Two identical levers, facing each other on one pivot, grip the stud of a robot's tool and pull it up. Sizes are from the pivot, with the stud's axis passing through it.

- Pivot pin 4 mm, in a fork 7.2 mm wide that both levers share; 10.5 mm of room above the pivot.
- Stud: neck 5 mm, head 9 mm; underside of the head 18 mm below the pivot when locked.
- A fixed 3 mm pin crosses the axis 9 mm below the pivot when locked. With no stud in the jaws, the pivot stands 0.5 mm higher. To release, the pivot sinks 3 mm from its locked place toward the pin. The jaws stay shut for the first 2.1 mm, then open past the head.
- A small spring, 3.2 mm across and 8 mm long, pushes the tails apart 6.7 mm above the pivot.
- Shut, the backs stay within 9 mm of the axis, in a fixed bore of 18 mm. When locked, this bore ends 11.3 mm below the pivot and must bar the jaws from opening.
- Pull: 435 N on each lever, tending to shut it.
- 600 a year.

Sliding on a hard pin and 435 N on a small hook call for steel C45, milled from flat bar, hardened, ground on bore and sides, and blackened.

Each lever is 7 mm thick. Near the pivot it is cut to half thickness, so two equal pieces pass each other in one fork. The half lap ends 5.2 mm below the pivot, beyond the place where the ramps cross. The levers therefore rest on the pin and not on each other.

A straight flank keeps the jaws shut at first. A 45° ramp then opens each by about 9.4° in the last 0.9 mm, which spreads the tips from 5.2 to 11 mm.

The head bears on a flat that reaches 4.8 mm from the axis, clear of the corner fillet. Its pull, 3.6 mm outboard of the pivot, shuts the jaw harder. The jaw's thinnest section is 2.2 × 7 mm, 3.4 mm beside the load: 435 × 3.4 / 5.65 + 435 / 15.4 = 290 MPa.

CAD program (build123d, mm):

```python
"""Lever, lying flat: Y points up along the stud's axis, and Z runs along the pivot."""

from math import radians, tan
from build123d import *

EDGE = 0.3
SLIP = 0.03
LOCKED = 0.5
DWELL = LOCKED + 2.1  # the jaws stay shut so far, and draw a tool in over a gap of 2
PIVOT_D = 4
RELEASE_D = 3
RELEASE_DROP = 9.5
LEVER_W, KNUCKLE_R, LEVER_CORNER = 7, 3.5, 1.1
TAIL_L, TAIL_IN, LEVER_BACK = 9.3, 2, 5.5
RAMP_ANGLE = 45
RAMP_START, DWELL_END = RELEASE_DROP - DWELL - RELEASE_D / 2 * tan(radians(RAMP_ANGLE / 2)), RELEASE_DROP + 0.4
HOOK_NECK, HOOK_HEAD = 5, 9  # of the tool plate
JAW_TIP, JAW_ROOT, JAW_BACK = HOOK_NECK / 2 + 0.1, HOOK_HEAD / 2 + EDGE + LEVER_CORNER, 8.1  # the head lies on the flat, clear of the fillet
JAW_DROP, JAW_H, JAW_LAND = 18, 3.5, 1.3
FLARE_FROM, FLARE_TO = 9.3, 10.3  # locked, the jaw's back stands 1 inside the end of the fixed 18 mm bore, which bars it from opening
LAP_X, LAP_Z, LAP_CORNER, LAP_FILLET, LAP_GAP = 3.8, 4.7, 2.2, 0.5, 0.05
LAP_DROP = 0.5  # the half lap ends below the crossing of the ramps, so that the levers shut on the release pin and not on each other
POCKET_Z, POCKET_D, POCKET_FLOOR = 6.7, 3.6, 4


def outline(points, plane=Plane.XZ):
    """A closed sketch; on the default plane, the half section of a turned piece."""
    return plane * Face(Wire.make_polygon(points))


def reamed(diameter, depth, mouth=EDGE, lead=EDGE):
    """The room of a reamed hole below z = 0, with its lead-in."""
    with BuildPart(mode=Mode.PRIVATE) as hole:
        revolve(outline([(0, 0), (diameter / 2 + mouth, 0), (diameter / 2, -lead), (diameter / 2, -depth), (0, -depth)]), Axis.Z)
    return hole.part


STAND = (Align.CENTER, Align.CENTER, Align.MIN)


def lever_sketch():
    """Tail, knuckle, ramp, dwell, jaw and shoulder, with the pivot at the origin."""
    ramp_top = KNUCKLE_R - 1
    with BuildSketch(mode=Mode.PRIVATE) as side:
        Polygon(
            (TAIL_IN, TAIL_L), (TAIL_IN, 0), (RELEASE_D / 2 - (RAMP_START - ramp_top) * tan(radians(RAMP_ANGLE)), -ramp_top),
            (RELEASE_D / 2, -RAMP_START), (RELEASE_D / 2, -DWELL_END), (JAW_ROOT, RELEASE_D / 2 - DWELL_END - JAW_ROOT),
            (JAW_ROOT, -JAW_DROP), (JAW_TIP, -JAW_DROP), (JAW_TIP, -JAW_DROP - JAW_LAND), (JAW_TIP + JAW_H - JAW_LAND, -JAW_DROP - JAW_H),
            (JAW_BACK, -JAW_DROP - JAW_H), (JAW_BACK, -FLARE_TO), (LEVER_BACK, -FLARE_FROM), (LEVER_BACK, TAIL_L), align=None)
        Circle(KNUCKLE_R)
        hollows = [v for v in side.vertices() if abs(Vector(v).length - KNUCKLE_R) < 0.01 or abs(v.X - JAW_ROOT) < 0.01 or abs(v.Y + FLARE_FROM) < 0.01]
        fillet(hollows, LEVER_CORNER)
    return side.sketch


# Half lap for the other lever's knuckle
with BuildPart() as lap:
    with BuildSketch(Plane.XY.offset(-LAP_GAP)):
        with Locations((LAP_X, -LAP_DROP)):
            RectangleRounded(4 * KNUCKLE_R, 2 * LAP_Z, LAP_CORNER, align=(Align.MAX, Align.CENTER))
    extrude(amount=LEVER_W)
    fillet(lap.edges().group_by(Axis.Z)[0], LAP_FILLET)
with BuildPart(Plane.YZ) as pocket:
    with Locations((POCKET_Z, 0)):
        Cylinder(POCKET_D / 2, POCKET_FLOOR, align=STAND)
    fillet(pocket.edges().group_by(Axis.X)[-1], LAP_FILLET)
with BuildPart() as lever:
    extrude(lever_sketch(), amount=LEVER_W / 2, both=True)
    add(lap.part, mode=Mode.SUBTRACT)
    with Locations(Plane.XY.offset(-LAP_GAP), Plane.YX.offset(LEVER_W / 2)):
        add(reamed(PIVOT_D + SLIP, LEVER_W), mode=Mode.SUBTRACT)
    add(pocket.part, mode=Mode.SUBTRACT)

result = lever.part
```
